This skin closes the front, top and rear of a benchtop spin coater. From the centre of the base's top face (x right, y rear, z up), it joins steel side plates at x ±157. Their outline rises at y −210 to z 106, slopes up at 26° to y −107, steps up to z 185 and drops at y 210. It is fastened to the base from below. On top sits a ring, 252 inside, centred at y 51.5, with six M3 screws on a 264 circle; a hand may lean on it with 150 N. The slope shows a 280 × 90 keypad on a 310 × 110 plate, which four M4 studs hold behind it, 148 to each side of its middle and 35 up and down the slope. The rear takes a C14 inlet (x 110, z 75), a nine-pin socket (−85, 90) and an M16 vacuum union (−115, 160), and is lowered over a liquid trap's head, a block 60 wide and 29 high at x 17 that reaches forward to y 189.5. An M4 stud inside the rear wall (55, 75) earths the housing. About 15 W of heat must escape on average. Solvent splashes it. 200 a year.

One 1.5 sheet of DC01, laser-cut and folded six times, follows the side plates' outline without a seam and welds to them. Folds have 2.5 inside radius. Powder coating comes after welding. The studs for plate and earth are welded on too, so they need no holes. Their threads are masked, and so are the wall round the earth stud and the seats of nine-pin socket and vacuum union, which are earthed through them; all these stay bare.

Flanges 22 wide turn inward at both feet. Each has three holes for M4 clinch nuts, so the screws that hold the housing stay out of sight. The rear ones stand at x −110, −30 and 75, clear of the notch for the block. That notch is 63 wide and 30.5 high and runs on through the fold and flange, so the hood can come straight down.

The deck has a 252 hole and six 4.2 holes for pressed standoffs under the ring. The slope's window is 281 × 92, half a millimetre clear at the keypad's ends and 1 above and below. Eighteen slots, 4 × 32, in two rows at different heights let warm air out at the rear.

CAD program (CadQuery, mm):

```python
"""Hood."""

import math
import cadquery as cq

FINE = 16  # M16 x 1
CLEAR = {2.5: 2.9, 3: 3.4, 4: 4.5, 5: 5.5, FINE: 16.4}


def circle_of(d, start=0, count=4):
    """Places evenly spaced on a circle."""
    return [(d / 2 * math.cos(a), d / 2 * math.sin(a)) for a in (math.radians(start + 360 * k / count) for k in range(count))]


WIDTH, DEPTH = 320, 420
HOUSING_H, FRONT_H = 185, 106
SLOPE, SLOPE_RUN = 26, 103
SHEET_T = 1.5
FOLD_R = 2.5  # inside the hood's folds
CHEEK_T = 3  # the side plates, as thick as their edge radius
HOOD_W = WIDTH - 2 * CHEEK_T
STEP_Y = -DEPTH / 2 + SLOPE_RUN
STEP_H = FRONT_H + SLOPE_RUN * math.tan(math.radians(SLOPE))
SPIN_Y = (STEP_Y + DEPTH / 2) / 2  # the middle of the deck
DECK_HOLE = 252
WINDOW_W, WINDOW_H = 281, 92
WINDOW_R = 1  # rounded, as these corners bear the deck's load
RETURN_W = 22  # flanges that stand on the base
HOUSING_SCREWS = [(x, side * (DEPTH / 2 - 14)) for side, row in ((-1, (-110, 0, 110)), (1, (-110, -30, 75))) for x in row]  # the rear ones leave room for the trap
CLINCH_HOLE = 5.4
VENT_W, VENT_L, VENT_PITCH, VENT_COUNT, VENT_ROWS = 4, 32, 10, 9, [(-85, 45), (85, 135)]
INLET_AT = (110, 75)
BULKHEAD_AT = (-115, 160)
SERIAL_AT = (-85, 90)
INLET_CUT, INLET_CUT_R, INLET_SCREW_X = (27.5, 32), 2, 20  # IEC 60320 C14 with fuse drawer
SERIAL_CUT, SERIAL_CUT_R, SERIAL_SCREW_X = (20.5, 11.4), 2, 12.5  # passes the rear shell, 19.3 x 10.7, of an IEC 60807-3 nine-pin D-sub
STANDOFF_D = 4.2
RING_SCREWS = circle_of(264, 30, 6)
TRAP_W = 60
TRAP_H = 37
TRAP_STEP, TRAP_GAP, TRAP_NOTCH_R = 8, 1.5, 2  # the head hangs 8 below the base's top face, behind the base, and the housing comes down over the rest
TRAP_PORTS_AT = {"inlet": (-17, 17), "outlet": (0, 29), "switch": (20, 29)}  # x from the head's axis, and height over its underside
TRAP_AT = (-TRAP_PORTS_AT["inlet"][0], (DEPTH + TRAP_W) / 2 + TRAP_GAP)  # the head's axis in x and y, which puts its inlet at x 0


def housing_outline(inset=0):
    """The housing's corners in y and z, from the front foot over the deck to the rear foot, and their radii."""
    slip = inset * math.tan(math.radians(90 - SLOPE) / 2)
    front, rear, step, deck = -DEPTH / 2 + inset, DEPTH / 2 - inset, STEP_Y + inset, HOUSING_H - inset
    corners = [(front, inset), (front, FRONT_H - slip), (step, STEP_H - slip), (step, deck), (rear, deck), (rear, inset)]
    convex = FOLD_R + SHEET_T - inset
    return corners, [convex, convex, FOLD_R + inset, convex, convex, convex]


def housing_block(inset=0):
    """The housing's outline as a solid block with rounded folds."""
    corners, radii = housing_outline(inset)
    block = cq.Workplane("YZ").workplane(offset=-HOOD_W / 2).polyline(corners).close().extrude(HOOD_W)
    for (y, z), radius in zip(corners, radii):
        block = block.edges(cq.selectors.NearestToPointSelector((0, y, z))).fillet(radius)
    return block


def rounded_rect(width, height, radius):
    """A rectangle with rounded corners."""
    return cq.Sketch().rect(width, height).vertices().fillet(radius)


SLOPE_FACE = cq.Plane(
    origin=(0, STEP_Y - SLOPE_RUN / 2, (FRONT_H + STEP_H) / 2),
    xDir=(1, 0, 0),
    normal=(0, -math.sin(math.radians(SLOPE)), math.cos(math.radians(SLOPE))),
)


def rear_face(x, height):
    """A place on the outside of the hood's rear wall, z outward and y up."""
    return cq.Workplane(cq.Plane(origin=(x, DEPTH / 2, height), xDir=(-1, 0, 0), normal=(0, 1, 0)))


def trap_notch():
    """The opening for the trap's head, on the hood's rear wall. It runs on through the fold and the flange."""
    outline = rounded_rect(TRAP_W + 2 * TRAP_GAP, 2 * (TRAP_H - TRAP_STEP + TRAP_GAP), TRAP_NOTCH_R)
    return rear_face(TRAP_AT[0], 0).placeSketch(outline).extrude(-RETURN_W)


# folded sheet, open between the flanges
hood = (
    housing_block()
    .cut(housing_block(SHEET_T))
    .cut(cq.Workplane().box(HOOD_W, DEPTH - 2 * RETURN_W, SHEET_T, centered=(True, True, False)))
)

# deck
deck = cq.Workplane("XY", origin=(0, SPIN_Y, HOUSING_H))
hood = hood.cut(deck.circle(DECK_HOLE / 2).extrude(-SHEET_T))
hood = hood.cut(deck.pushPoints(RING_SCREWS).circle(STANDOFF_D / 2).extrude(-SHEET_T))

# window
hood = hood.cut(cq.Workplane(SLOPE_FACE).placeSketch(rounded_rect(WINDOW_W, WINDOW_H, WINDOW_R)).extrude(-SHEET_T))

# rear wall
hood = hood.cut(rear_face(*INLET_AT).placeSketch(rounded_rect(*INLET_CUT, INLET_CUT_R)).extrude(-SHEET_T))
hood = hood.cut(rear_face(*INLET_AT).rarray(2 * INLET_SCREW_X, 1, 2, 1).circle(CLEAR[3] / 2).extrude(-SHEET_T))
hood = hood.cut(rear_face(*SERIAL_AT).placeSketch(rounded_rect(*SERIAL_CUT, SERIAL_CUT_R)).extrude(-SHEET_T))
hood = hood.cut(rear_face(*SERIAL_AT).slot2D(2 * SERIAL_SCREW_X + CLEAR[3], CLEAR[3]).extrude(-SHEET_T))
hood = hood.cut(trap_notch())
hood = hood.cut(rear_face(*BULKHEAD_AT).circle(CLEAR[FINE] / 2).extrude(-SHEET_T))
for at in VENT_ROWS:
    hood = hood.cut(rear_face(*at).rarray(VENT_PITCH, 1, VENT_COUNT, 1).slot2D(VENT_L, VENT_W, 90).extrude(-SHEET_T))

# flanges
hood = hood.cut(cq.Workplane().pushPoints(HOUSING_SCREWS).circle(CLINCH_HOLE / 2).extrude(SHEET_T))

result = hood
```
